- Keeps three motor leads against the inside of a combat robot's right upright, away from the spinning weapon.
- Datum: a point on the upright's inner face, midway across the leads. The upright is HDPE, 9.5 mm thick, and ends 18.8 mm below the datum.
- Leads: silicone, 2.4 mm thick, side by side at 2.5 mm pitch, rising towards the rear at 15 degrees. They already have plugs on, so they can't be threaded through.
- The weapon's end face turns 8.5 mm from the upright.
- A cross wall stands 7.2 mm behind the datum. A 6.35 mm lock pin enters the upright 5.3 mm ahead of it and 10.7 mm below.
- Shocks of 40 g and more.
- Volume: three a year.

Leads with plugs call for an open hook. Its channel is 8.6 mm wide and 3.2 mm deep, for leads that take up 7.4 mm side by side. The mouth, along the upper edge next to the upright, is only 1.8 mm high. Each 2.4 mm silicone lead is squeezed in past the lip and can't fall out.

With 1.4 mm walls the hook stands 4.6 mm off the upright, which leaves 3.9 mm to the weapon. It is 8 mm long and tilted by 15 degrees with the leads.

The foot has to pass between the cross wall and the lock pin. It is 6.4 mm wide and runs straight down, though the hook is tilted. Two 3.2 mm holes, one above the other, take tapping screws into the HDPE, so it can't swing round.

Sintered PA12 is tough and bears the shocks. Powder printing needs no supports in the channel, and no tool for three pieces.

The model, in FreeCAD:

```python
"""Wire guard. A hook with its foot on +y; the silicone leads are pressed in past its lip, one by one.

The upright's inner face is z = 0. x runs forward along the leads, 15 degrees below level, so the foot leans here and is upright in the robot.
"""

import math

import FreeCAD as App
import Part
from FreeCAD import Vector

SMALL_HOLE_D = 3.2
GUARD_L, GUARD_WAY, GUARD_WALL, GUARD_MOUTH = 8, (8.6, 3.2), 1.4, 1.8
GUARD_FOOT_W, GUARD_EAR_T, GUARD_HOLES = 6.4, 2.6, [(0.2, 8.7), (1.8, 14.6)]

way_w, way_h = GUARD_WAY
near, far = (Vector(*hole, 0) for hole in GUARD_HOLES)

# The foot runs straight up to the near hole, then leans towards the far one
r = GUARD_FOOT_W / 2
lean = math.atan2(far.x - near.x, far.y - near.y)
along = Vector(math.sin(lean), math.cos(lean), 0) * r
side = Vector(math.cos(lean), -math.sin(lean), 0) * r
left_bottom = Vector(near.x - r, way_w / 2, 0)
right_bottom = Vector(near.x + r, way_w / 2, 0)
right_bend = Vector(near.x + r, near.y - r * math.tan(lean / 2), 0)
left_bend = Vector(near.x - r, near.y, 0)
bend_mid = near + Vector(-math.cos(lean / 2), math.sin(lean / 2), 0) * r
outline = Part.Wire([
    Part.LineSegment(left_bottom, right_bottom).toShape(),
    Part.LineSegment(right_bottom, right_bend).toShape(),
    Part.LineSegment(right_bend, far + side).toShape(),
    Part.Arc(far + side, far + along, far - side).toShape(),
    Part.LineSegment(far - side, near - side).toShape(),
    Part.Arc(near - side, bend_mid, left_bend).toShape(),
    Part.LineSegment(left_bend, left_bottom).toShape(),
])
guard = Part.Face(outline).extrude(Vector(0, 0, GUARD_EAR_T))

hook_w = way_w + 2 * GUARD_WALL
guard = guard.fuse(Part.makeBox(GUARD_L, hook_w, way_h + GUARD_WALL, Vector(-GUARD_L / 2, -hook_w / 2, 0)))
guard = guard.cut(Part.makeBox(GUARD_L, way_w, way_h, Vector(-GUARD_L / 2, -way_w / 2, 0)))
guard = guard.cut(Part.makeBox(GUARD_L, way_w, GUARD_MOUTH, Vector(-GUARD_L / 2, -way_w, 0)))
for hole in (near, far):
    guard = guard.cut(Part.makeCylinder(SMALL_HOLE_D / 2, GUARD_EAR_T + 2, hole - Vector(0, 0, 1)))

result = guard.removeSplitter()
Part.show(result)
```
